This plate carries about 4 kg of electronics on top of a tug's frame. Datum: middle of the frame's rear face, x forward, y left, in mm.

- Rails 40 wide support it, centred on y ±155 and on x 20 and 580. Posts stand at both ends, with inner faces at x 0 and 600.
- M8 bolts stand up at (80, ±155), (520, ±155), (20, ±130), (580, ±130), (235, −155), (120, 155) and (170, 155).
- M4 threads are needed at (48 and 132, ±64), (409 and 547, 27 and 129) and (285, ±122).
- M3 board supports: x 398, 497 and 554, at y −130 and −38.
- Grommets for 25 mm holes: (368, 78), (368, 112), (362, −18).

Users work on it with tools, indoors. 30 a year.

A flat plate with about thirty holes, thirty times a year, suits laser cutting: the holes cost little and need no jig. I use 2 mm stainless 304, which takes tool scratches without a coating to spoil. Its edges are brushed by hand.

The sheet is 598 × 350 mm. That leaves 1 mm to the posts at each end and covers the side rails fully.

The eleven M8 bolts get 9 mm holes. Two millimetres is too thin for useful M4 threads, so ten 5.4 mm holes take clinch nuts, and six of 4.2 mm take clinch standoffs. Both must be the hardened kind made for stainless sheet. The outermost nuts, at y 129, stay clear of the rails, whose inner faces are at 135. Two 5 mm holes at (75, −102) and (125, −102) are spare.

The part in CadQuery (millimetres):

```python
"""Top deck."""

import cadquery as cq

CLEAR = {3: 3.4, 4: 4.5, 5: 5.5, 6: 6.6, 8: 9}
CLINCH_HOLE, STANDOFF_HOLE = 5.4, 4.2  # M4 clinch nut, M3 clinch standoff; in the decks, of the hardened kind for stainless sheet
BAR = 40
FRAME_L = 600
FRAME_W = 350
DECK_T, DECK_PLAY = 2, 1  # the play lies between each end of a deck and the posts
SIDE = FRAME_W / 2
RAIL_Y = SIDE - BAR / 2
DECK_BOLT_X, DECK_BOLT_Y, MID_BOLT_X = 80, 130, 235
GROMMET = (25, 19, 31, 2)
TOP_GROMMETS = [(368, 78), (368, 112), (362, -18)]  # the third, for the charge leads
SPARE_HOLES, SPARE_HOLE_D = [(75, -102), (125, -102)], 5
CONTROLLER_X = 90
CONTROLLER_MOUNTS = [(x, y) for x in (-42, 42) for y in (-64, 64)]
MANAGER_XY = (478, 78)
MANAGER_MOUNTS = [(x, y) for x in (-69, 69) for y in (-51, 51)]
SHUNT_XY = (476, -84)
SHUNT_STANDOFFS = [(x, y) for x in (-78, 21, 78) for y in (-46, 46)]
DIN_X = 285
DIN_SCREW_Y = 122
SWITCH_X = 145
SWITCH_BOLT_X = 25


def deck_bolts():
    return [(x, s * RAIL_Y) for x in (DECK_BOLT_X, FRAME_L - DECK_BOLT_X) for s in (-1, 1)] + [(x, s * DECK_BOLT_Y) for x in (BAR / 2, FRAME_L - BAR / 2) for s in (-1, 1)]


def shifted(points, dx, dy=0):
    return [(x + dx, y + dy) for x, y in points]


DIN_SCREWS = [(DIN_X, s * DIN_SCREW_Y) for s in (-1, 1)]
SWITCH_BOLTS = [(SWITCH_X + s * SWITCH_BOLT_X, RAIL_Y) for s in (-1, 1)]
BOX_SCREWS = shifted(CONTROLLER_MOUNTS, CONTROLLER_X) + shifted(MANAGER_MOUNTS, *MANAGER_XY)
DECK_BOLTS = deck_bolts() + [(MID_BOLT_X, -RAIL_Y)]


def deck(bolts, nuts, *more):
    """more: further holes, as (places, diameter)."""
    sheet = (
        cq.Workplane("XY")
        .box(FRAME_L - 2 * DECK_PLAY, FRAME_W, DECK_T, centered=(True, True, False))
        .edges("|Z")
        .fillet(2)
        .translate((FRAME_L / 2, 0, 0))
    )
    for points, d in ((bolts, CLEAR[8]), (nuts, CLINCH_HOLE), *more):
        sheet = sheet.cut(cq.Workplane("XY").pushPoints(points).circle(d / 2).extrude(DECK_T))
    return sheet


result = deck(DECK_BOLTS + SWITCH_BOLTS, BOX_SCREWS + DIN_SCREWS, (TOP_GROMMETS, GROMMET[0]), (shifted(SHUNT_STANDOFFS, *SHUNT_XY), STANDOFF_HOLE), (SPARE_HOLES, SPARE_HOLE_D))
```
